A shuttle lowers its second set of wheels by cranks. A roller on each crank pushes and pulls the upright wheel carrier through the part wanted here, which turns the roller's circle into a straight lift.

From the middle of the roller's sideways path:

- Roller: 19 mm across, 11 mm wide, moving 12.5 mm either way, level; it runs from 1 to 12 mm off the carrier's face.
- The crank turns 13 mm off that face.
- The carrier has two 6.6 mm holes, 22 mm up and 18 mm to either side.
- At two of the four places a wheel's bearing housing, 52 mm across, stands 24 mm proud of the carrier's face; its middle is 52.5 mm to one side and 35 mm down.
- Load: 1,400 N over four such parts, at worst over two, so 700 N, mostly downward.
- Vertical play: about 0.1 mm.
- The roller is hardened steel and rolls under load at every change of direction.
- Number: 1,200 a year.

The roller must both push and pull, so it needs a closed slot and not a single track.

I laser-cut a plate 66 x 52 x 12 mm from 42CrMo4 and mill the slot. Its flanks are then induction hardened and ground, because a hardened roller would wear a soft track. The 12 mm thickness covers the roller's full width and leaves 1 mm to the crank.

The slot is 19.1 mm wide, for 0.1 mm of play. Its centres are 27 mm apart for 25 mm of travel, which leaves 1 mm at each end.

Lowering loads the limb under the slot. It is 10.4 mm deep; taken as a simple beam over the slot's 46 mm, it sees 700 x 46 / 4 = 8,050 N mm on 218 mm³, or 37 MPa. The plate reaches further up, to 32 mm, to hold two M6 threads above the slot. Its corners are rounded to 5 mm: the lower one passes the wheel's bearing housing by 0.6 mm, and a square one would hit it.

CAD program (build123d, mm):

```python
"""Cam plate. The track roller runs in its slot, pushing and pulling.

Drawn lying flat: y is up, and z = 0 lies on the carrier's face.
"""

import math
from build123d import *

THROW = 25
TRACK_D = 19
TRACK_PLAY = 0.1
CAM_RUN = THROW + 2
CAM_PLATE_L, CAM_PLATE_T, CAM_PLATE_Z, CAM_SCREW = 66, 12, (-20, 32), (18, 22)


def ring(pcd, count, start=0, centre=(0, 0)):
    turns = [math.radians(start + k * 360 / count) for k in range(count)]
    return [(centre[0] + pcd / 2 * math.cos(t), centre[1] + pcd / 2 * math.sin(t)) for t in turns]


def pair(span, centre=(0, 0), upright=False):
    return ring(span, 2, 90 * upright, centre)


def drill(d, points, plane=Plane.XY):
    with Locations(*(plane.location * Pos(*p) for p in points)):
        Hole(d / 2)


low, high = CAM_PLATE_Z
with BuildPart() as plate:
    with BuildSketch():
        with Locations((0, (low + high) / 2)):
            RectangleRounded(CAM_PLATE_L, high - low, 5)
        SlotCenterToCenter(CAM_RUN, TRACK_D + TRACK_PLAY, mode=Mode.SUBTRACT)
    extrude(amount=CAM_PLATE_T)
    drill(6, pair(2 * CAM_SCREW[0], (0, CAM_SCREW[1])))

result = plate.part
```
